- The final gear of a steering servo: it turns the horn, sets the travel limits and turns the position sensor.
- Datum: underside of the wheel, z = 0; a gear's end face supports it at z = -0.05.
- Driver: 9 teeth, module 0.32, 3.75 mm over the tips, z = -0.45 to 4.3, axis 6.0 mm away; pressure angle 20°, profile shift +0.45 module, ratio 3.11. Room 9.8 mm across.
- Bearing: 4.9 mm bore, z = 5.1 to 6.1, in the ceiling.
- Stops: faces at ±65° from the sensor's flat at centre, z = 4.4 to 5.1, radius 3.0 to 4.9 mm; travel 95° each way.
- Sensor shaft: 1.4 mm brass, flat 0.4 mm from the axis, z = 0.8 to 3.3. No play; its end must not take pushes on the horn.
- Horn: 4.8 mm spline, 21 teeth, 2 mm screw; shaft end below z = 10.
- 124 N mm at stall. 200,000 a year.

Wheel, shaft, spline and stop lug carry the same torque, so they are one acetal moulding. The wheel has 28 teeth over a 4.2 mm face and takes 124 / 4.54 = 27 N.

A 4.8 mm journal runs in the ceiling's bore, below a spline 4.78 mm over its tips. A 5.6 mm shoulder stops 0.1 mm under the ceiling and keeps the gear in. The lug is 40° wide and lies opposite the sensor's flat, so it meets the stops after 95° either way.

In the keyed bore, two ribs bite 0.1 mm into the flat and take up the play. The bore ends 0.4 mm above the shaft, so a push on the horn, once past the fit's friction, goes to the gear below.

A 2.6 mm deep ring pocket thins the heavy section under the wheel. The horn screw cuts into a 1.6 mm pilot, and 0.7 mm of plastic parts it from the keyed bore. The gate is on the lug, away from the teeth.

The part in build123d (millimetres):

```python
"""Output gear."""

from collections import namedtuple
from math import acos, cos, hypot, pi, radians, sin, sqrt, tan
from build123d import *

TOP_H = 6.6
TURRET_ROOF = 1.0
LEAD_IN, SHORT_LEAD, LEAD_TAPER = 0.3, 0.2, 30  # chamfers
DECK_TOP = -1.0
CRUSH = 0.1
TURRET_H = 4.1
TURRET_TOP = TOP_H + TURRET_H
TURRET_CEILING = TURRET_TOP - TURRET_ROOF
IDLER_CENTRES = 6.0
MOTOR_CENTRES = 5.6
Mesh = namedtuple("Mesh", "module pinion wheel centres face shift pinion_d wheel_d")
SWELL = 0.04  # the first mesh is nylon, and is cut for centres so much closer than its axles: it grows into them in room air
MESHES = [Mesh(0.2, 9, 47, MOTOR_CENTRES - SWELL, 0.8, 0.5, 2.36, 9.52), Mesh(0.2, 11, 49, IDLER_CENTRES, 1.2, 0.45, 2.76, 10.0),
          Mesh(0.28, 11, 32, IDLER_CENTRES, 2.0, 0.3, 3.8, 9.25), Mesh(0.32, 9, 28, IDLER_CENTRES, 4.2, 0.45, 3.75, 9.5)]
PRESSURE_ANGLE = 20
BACKLASH, TIP_ROOM = 0.1, 0.25  # in modules
TOP_PLAY = 0.1
DECK_GAP, WHEEL_GAP = 0.25, 0.45  # the pinions space the wheels; end play and tilt leave 0.1 of that gap
GEAR_1_Z = DECK_TOP + DECK_GAP
GEAR_2_Z = GEAR_1_Z + MESHES[0].face + WHEEL_GAP
GEAR_3_Z = GEAR_2_Z + MESHES[1].face + WHEEL_GAP
OUTPUT_Z = GEAR_3_Z + MESHES[2].face + WHEEL_GAP
KEY_PRESS = 0.02
PIN_PRESS = 0.01
BORE_LEAD = 0.1
SHAFT_D, SHAFT_PROUD, SHAFT_CHAMFER, HORN_PILOT = 4.8, 2.9, 0.2, 1.6
SPLINE_TEETH, SPLINE_TIP_D, SPLINE_ROOT_D, HORN_PILOT_H = 21, 4.78, 4.45, 4.6
SHOULDER_D = 5.6
LUG_ANGLE = 40
LUG_H = 0.7
OUTPUT_CORE_D, OUTPUT_HUB_D, OUTPUT_CORE_H = 6.0, 3.4, 2.6
SHAFT_TOP = TURRET_TOP + SHAFT_PROUD
POT_SHAFT_D = 1.4
POT_SHAFT_FLAT = 0.4
POT_KEY_Z = 5.4
POT_SHAFT_TOP = 7.9
KEY_ROOM = 0.4  # in the output gear, over the shaft's end and over the shoulder of its flat
UP = (Align.CENTER, Align.CENTER, Align.MIN)
DOWN = (Align.CENTER, Align.CENTER, Align.MAX)


def level(z):
    return Plane.XY.offset(z)


def polar(r, angle):
    return r * cos(angle), r * sin(angle)


def d_outline(diameter, flat):
    """A circle with one flat, toward +x."""
    with BuildSketch() as outline:
        Circle(diameter / 2)
        with Locations((flat, 0)):
            Rectangle(diameter, diameter, align=(Align.MIN, Align.CENTER), mode=Mode.SUBTRACT)
    return outline.sketch


def sector(inner, outer, start, end):
    with BuildSketch() as outline:
        with BuildLine():
            far = CenterArc((0, 0), outer, start, end - start)
            near = CenterArc((0, 0), inner, start, end - start)
            Line(near @ 0, far @ 0)
            Line(near @ 1, far @ 1)
        make_face()
    return outline.sketch


def ring_pocket(inner_d, outer_d, depth):
    """Cores out a wheel between hub and rim: open at z = 0, with a rounded floor below it."""
    with BuildPart() as pocket:
        Cylinder(outer_d / 2, depth, align=DOWN)
        Cylinder(inner_d / 2, depth, align=DOWN, mode=Mode.SUBTRACT)
        fillet(pocket.edges().group_by(Axis.Z)[0], min(LEAD_IN, 0.8 * depth))
    return pocket.part


def involute(angle):
    return tan(angle) - angle


def radii(mesh, wheel):
    """Root and tip radius of a mesh's wheel or pinion."""
    own, mate = (mesh.wheel_d, mesh.pinion_d) if wheel else (mesh.pinion_d, mesh.wheel_d)
    return mesh.centres - mate / 2 - TIP_ROOM * mesh.module, own / 2


def toothing(mesh, wheel, toward):
    """Involute teeth with fully rounded roots. A pinion points a tooth, and a wheel a gap, at its mate, which lies at the angle toward."""
    teeth, mate_teeth = (mesh.wheel, mesh.pinion) if wheel else (mesh.pinion, mesh.wheel)
    root, tip = radii(mesh, wheel)
    pressure = radians(PRESSURE_ANGLE)
    base, mate_base = (mesh.module * z / 2 * cos(pressure) for z in (teeth, mate_teeth))
    working = acos((base + mate_base) / mesh.centres)
    both_shifts = (involute(working) - involute(pressure)) * (teeth + mate_teeth) / 2 / tan(pressure)
    thickness = pi / 2 + 2 * (both_shifts - mesh.shift if wheel else mesh.shift) * tan(pressure) - BACKLASH / 2
    half = lambda r: thickness / teeth + involute(pressure) - involute(acos(min(base / r, 1)))
    foot = hypot(base, max(mesh.centres * sin(working) - sqrt(radii(mesh, not wheel)[1] ** 2 - mate_base ** 2), 0))  # the mate's tip touches no lower
    lean = acos(base / foot)
    flank = [foot + (tip - foot) * f for f in (0, 0.15, 0.4, 0.7, 1)]
    step = 2 * pi / teeth
    with BuildSketch() as outline:
        with BuildLine():
            for k in range(teeth):
                middle = radians(toward) + (k + 0.5 * wheel) * step
                for side in (-1, 1):
                    Spline([polar(r, middle + side * half(r)) for r in flank])
                ThreePointArc(*[polar(tip, middle + side * half(tip)) for side in (-1, 0, 1)])
                start, end = middle + half(foot), middle + step - half(foot)
                Spline(polar(foot, start), polar(root, middle + step / 2), polar(foot, end), tangents=(polar(-1, start - lean), polar(1, end + lean)))
        make_face()
    return outline.sketch


face = MESHES[3].face
shoulder, spline, top = TURRET_CEILING - TOP_PLAY - OUTPUT_Z, TURRET_TOP + TOP_PLAY - OUTPUT_Z, SHAFT_TOP - OUTPUT_Z
key = POT_KEY_Z + KEY_ROOM - OUTPUT_Z
step = 2 * pi / SPLINE_TEETH
flank_r = (SPLINE_TIP_D + SPLINE_ROOT_D) / 4
with BuildPart() as gear:
    with BuildSketch(level(spline)):
        with BuildLine():
            for k in range(SPLINE_TEETH):
                for middle, diameter in ((k * step, SPLINE_TIP_D), ((k + 0.5) * step, SPLINE_ROOT_D)):
                    ThreePointArc(polar(flank_r, middle - step / 4), polar(diameter / 2, middle), polar(flank_r, middle + step / 4))
        make_face()
    extrude(amount=top - spline)
    with Locations((0, 0, top)):  # lead-in for the horn
        Cone(SHAFT_D / 2 + top - SHAFT_CHAMFER / 2, SHAFT_D / 2 - SHAFT_CHAMFER / 2, top, align=DOWN, mode=Mode.INTERSECT)
    Cylinder(SHAFT_D / 2, spline, align=UP)
    # Wheel, thrust shoulder and stop lug
    extrude(toothing(MESHES[3], True, 0), face)
    Cylinder(SHOULDER_D / 2, shoulder, align=UP)
    extrude(level(face) * sector(SHAFT_D / 2, radii(MESHES[3], True)[1], 180 - LUG_ANGLE / 2, 180 + LUG_ANGLE / 2), LUG_H)
    add(ring_pocket(OUTPUT_HUB_D, OUTPUT_CORE_D, OUTPUT_CORE_H), rotation=(180, 0, 0), mode=Mode.SUBTRACT)
    # Keyed bore for the sensor shaft: two crush ribs on its flat leave the sensor no play
    # The shaft meets no floor or shoulder in it, so a push on the output goes to the gear below, which supports it.
    with BuildSketch(level(key)):
        add(d_outline(POT_SHAFT_D - PIN_PRESS, POT_SHAFT_FLAT + CRUSH / 2))
        with Locations(*[(POT_SHAFT_FLAT + CRUSH / 2, side * POT_SHAFT_D / 4) for side in (-1, 1)]):
            Circle(1.5 * CRUSH, mode=Mode.SUBTRACT)
    extrude(amount=POT_SHAFT_TOP - POT_KEY_Z, mode=Mode.SUBTRACT)
    Cylinder((POT_SHAFT_D - PIN_PRESS) / 2, key, align=UP, mode=Mode.SUBTRACT)
    Cone(POT_SHAFT_D / 2 + SHORT_LEAD, POT_SHAFT_D / 2 - PIN_PRESS, SHORT_LEAD, align=UP, mode=Mode.SUBTRACT)
    extrude(level(key) * d_outline(POT_SHAFT_D - KEY_PRESS, POT_SHAFT_FLAT + BORE_LEAD), 2 * SHORT_LEAD, taper=LEAD_TAPER, mode=Mode.SUBTRACT)
    with Locations((0, 0, top)):
        Cylinder(HORN_PILOT / 2, HORN_PILOT_H, align=DOWN, mode=Mode.SUBTRACT)
        Cone(HORN_PILOT / 2, HORN_PILOT / 2 + LEAD_IN, LEAD_IN, align=DOWN, mode=Mode.SUBTRACT)

result = gear.part
```
